This is the main wall of the upright at each end of a travelling gantry. Datums: x from the middle of the two guide blocks, z from the rail seat.

- Foot plate, welded to the inner face: x -150 to 150, z 40 to 59.
- Top plate, resting on it: x 108 to 248, underside at z 523. Ribs outside stiffen the upper part.
- Belt reducer, outside: its 56 mm sleeve passes through at x 50, z -39; four M8 screws at x -20 and 120, z -84 and 46.
- M12 sensor at x 155, z -70.
- Nine cables, 70 mm side by side, pass below the reducer.
- Cable chain's bracket, on the inner face: two M5 screws at x -9 and 35, z -138.
- Two M5 earth screws: x 190, z -98 and x 212, z -60.
- Two 4 mm oil lines to the guide blocks pass through at x -141 and 141, z 28.
- A sheet cover wraps front and rear edges and is held by M5 screws.

Each upright takes 2,600 N along the travel and 1,300 N across it, at z 692. Room: x -180 to 380, z above -180. 120 a year, left and right.

I start with the force across the travel, as that bends a plate in its weak direction. Just above the foot plate it gives 1,300 N x 633 mm = 823 N m. The plate is 512 mm wide there, but the foot plate holds only 300 mm of it. A strip 300 mm wide and 15 mm thick sees 73 MPa, before the ribs help, and S235 yields at 235 MPa. Along the travel the same plate is very stiff.

The 15 mm also lets the cover's M5 screws go straight into the plate's edges, with 5 mm of steel on each side of the thread. So the outline follows the inside of the cover: wide around the drive, narrow under the top plate.

It is laser cut from S235, which the foot plate, top plate and ribs can be welded to. The sleeve's hole is 70 mm, 7 mm larger all round, so the reducer can shift to set its gear mesh. The cables get a slot of 100 x 30 mm. The laser leaves its edges sharp, and they can chafe the cables, so both rims are then rounded by 1 mm with a radius cutter. Every hole goes through and the edge threads lie at mid-thickness, so one plate serves left and right.

CAD program (build123d, mm):

```python
"""Side plate. The program's x = 0 is the brief's x 100, and its z = 0 is the brief's z -720. It stands between y = 0 and its thickness; every hole goes through or lies in the middle, so it serves both sides."""

import math
from itertools import pairwise
from build123d import *

SEAT_Z = 720
THIN = 1.5
PANEL_BEND = 4
GUIDE = {25: dict(w=23, h=22, waist=16.6, screw=6, sink=9, top=40, gap=5.5, wide=48, long=84, steel=58, along=35, across=35, deep=8),
         20: dict(w=20, h=17.5, waist=14.6, screw=5, sink=8.5, top=30, gap=4.6, wide=44, long=77.5, steel=50.5, along=36, across=32, deep=6)}
MODULE = 1.5
TOOTH_PITCH = 5
PINION_TEETH = 20
PINION_R = PINION_TEETH * TOOTH_PITCH / math.tau
RACK_H = 25
RACK_LINE = RACK_H - MODULE  # from the back to the pitch line
BASE_BOLTS = [(x, y) for x in (-45, 85) for y in (-70, 70)]
SLEEVE_D = 56
UPRIGHT_Y = 1183
UPRIGHT_T = 15
FACED = 19
SOLE_X, Y_BLOCK_X, Y_PINION_X = -100, 105, -50  # the middle of the guide blocks, half the distance between them, and the pinion
SOLE_Z = SEAT_Z + GUIDE[25]["top"]
Y_PINION_Z = SEAT_Z - RACK_LINE - PINION_R
BRIDGE_Z = 1262
Y_WAY, Y_WAY_SLOT, Y_WAY_RIM = (65, 588), (100, 30), 1  # the cables' slot: its middle, its length and height, and the radius of its rims
Y_HOME = (55, 650)
COVER_TOP = BRIDGE_Z - 1
COVER_BAND = 1232
COVER_BELLY = (890, 735)
COVER_CHIN = 660
COVER_SUMP = 555
COVER_FRONT, COVER_REAR = (-20, -260, -190, -140), (152, 255, 210, 140)  # x at top, belly, chin and sump
CHAIN_END = 54
Y_CHAIN_TOP = 550
Y_CHAIN_END = -60
PITCH = {3: 0.5, 4: 0.7, 5: 0.8, 6: 1, 8: 1.25, 10: 1.5, 12: 1.75}
UP = (0, 0, 1)
DOWN = (0, 0, -1)
FRONT = (-1, 0, 0)
FAR = (0, 1, 0)
NEAR = (0, -1, 0)


def spot(point, out=UP, x=None):
    """A place whose z points out of the work."""
    return Location(Plane(point, x or (FAR if abs(out[0]) > 0.9 else Vector(out).cross(Vector(out).cross(Vector(FRONT)))), out))


def spots(points, out=UP):
    return [spot(p, out) for p in points]


def sunk(places, by):
    return [p * Pos(0, 0, -by) for p in places]


def bore(places, d, depth):
    with Locations(*places):
        Cylinder(d / 2, depth, align=(Align.CENTER, Align.CENTER, Align.MAX), mode=Mode.SUBTRACT)


def turned(outline):
    """A solid of revolution about z, from (radius, z)."""
    with BuildPart(mode=Mode.PRIVATE) as part:
        with BuildSketch(Plane.XZ):
            Polygon(*outline, align=None)
        revolve(axis=Axis.Z)
    return part.part


def blind_thread(places, d, depth):
    """Tapped to depth, drilled three pitches further."""
    core, end = (d - PITCH[d]) / 2, depth + 3 * PITCH[d]
    hole = turned([(0, 0), (d / 2, 0), (d / 2, -depth), (core, -depth), (core, -end), (0, -end - core * math.tan(math.radians(31)))])
    with Locations(*places):
        add(hole, mode=Mode.SUBTRACT)


def slots(places, length, width, depth):
    with BuildSketch(*[Plane(p) for p in places]) as outline:
        SlotOverall(length, width)
    extrude(outline.sketch, amount=-depth, mode=Mode.SUBTRACT)


def plate(outline, thick, plane=Plane.XY, corner=0):
    """An outline on a plane, thickened along the plane's normal."""
    with BuildSketch(plane) as face:
        Polygon(*outline, align=None)
        if corner:
            fillet(face.vertices(), corner)
    extrude(face.sketch, amount=thick, dir=plane.z_dir)


def both(half):
    return -half, half


def between(at, a, b):
    """The value at `at` on the line through the pairs a and b."""
    return a[1] + (b[1] - a[1]) * (at - a[0]) / (b[0] - a[0])


def inset(points, by):
    """An open outline moved to its left."""
    ways = [(Vector(b) - Vector(a)).normalized() for a, b in pairwise(points)]
    lefts = [Vector(-w.Y, w.X) for w in (ways[0], *ways, ways[-1])]
    return [tuple(Vector(p) + (a + b) * (by / (1 + a.dot(b))))[:2] for p, (a, b) in zip(points, pairwise(lefts))]


CROWN_Z = BRIDGE_Z - FACED
FRONT_LINE = [(COVER_FRONT[0], COVER_TOP), (COVER_FRONT[0], COVER_BAND), *[(COVER_FRONT[1], z) for z in COVER_BELLY], (COVER_FRONT[2], COVER_CHIN), (COVER_FRONT[3], COVER_CHIN), (COVER_FRONT[3], COVER_SUMP)]
REAR_LINE = [(COVER_REAR[3], COVER_SUMP), (COVER_REAR[3], COVER_CHIN), (COVER_REAR[2], COVER_CHIN), *[(COVER_REAR[1], z) for z in COVER_BELLY[::-1]], (COVER_REAR[0], COVER_TOP)]
FRONT_IN, REAR_IN = inset(FRONT_LINE, THIN), inset(REAR_LINE, THIN)
Y_CHAIN_BRACKET = [(Y_CHAIN_END - dx, Y_CHAIN_TOP + 32) for dx in (5, CHAIN_END - 5)]
GANTRY_EARTH = [spot((90, UPRIGHT_Y, 622), NEAR, FRONT), spot((112, UPRIGHT_Y + UPRIGHT_T, 660), FAR, DOWN)]  # earth screws, one on each face
OIL_WAYS = [(SOLE_X + x, SOLE_Z - 12) for x in both(Y_BLOCK_X + 36)]  # to the blocks' outer end caps


def edge_screws(line, marks, y):
    """Places on an outline in the x-z plane: (leg, share of its length)."""
    places = []
    for leg, share in marks:
        a, b = [Vector(x, y, z) for x, z in line[leg:leg + 2]]
        places.append(spot(a + (b - a) * share, tuple(Vector(FAR).cross(b - a).normalized()), FAR))
    return places


def front_screws(y):
    return edge_screws(FRONT_LINE, [(1, 0.1), (1, 0.9), (2, 0.5), (5, 0.6)], y)


def rear_screws(y):
    return edge_screws(REAR_LINE, [(0, 0.4), (3, 0.5), (4, 0.85)], y)


floor, top = COVER_SUMP + THIN + 1, between(CROWN_Z, REAR_IN[-2][::-1], REAR_IN[-1][::-1])
outline = [(FRONT_IN[0][0], CROWN_Z), *FRONT_IN[1:-1], (FRONT_IN[-1][0], floor), (REAR_IN[0][0], floor), *REAR_IN[1:-1], (top, CROWN_Z)]
face = lambda points: spots([(x, 0, z) for x, z in points], NEAR)
with BuildPart() as part:
    plate(outline, UPRIGHT_T, Plane.XZ.offset(-UPRIGHT_T), corner=PANEL_BEND + 1)
    bore(face([(Y_PINION_X, Y_PINION_Z)]), SLEEVE_D + 14, UPRIGHT_T)
    bore(face([(Y_PINION_X + y, Y_PINION_Z + x) for x, y in BASE_BOLTS]), 8, UPRIGHT_T)
    bore(face([Y_HOME]), 12, UPRIGHT_T)
    bore(face(Y_CHAIN_BRACKET + [(p.position.X, p.position.Z) for p in GANTRY_EARTH]), 5, UPRIGHT_T)
    bore(face(OIL_WAYS), 9, UPRIGHT_T)
    slots(face([Y_WAY]), *Y_WAY_SLOT, UPRIGHT_T)
    rims = [e for e in part.edges().filter_by(Axis.Y, reverse=True) if all(abs(a - b) < size / 2 + 1 for a, b, size in zip((e.center().X, e.center().Z), Y_WAY, Y_WAY_SLOT))]
    fillet(rims, Y_WAY_RIM)  # on both faces, so that they don't chafe the cables
    blind_thread(sunk(front_screws(UPRIGHT_T / 2) + rear_screws(UPRIGHT_T / 2), THIN), 5, 11)

result = part.part
```
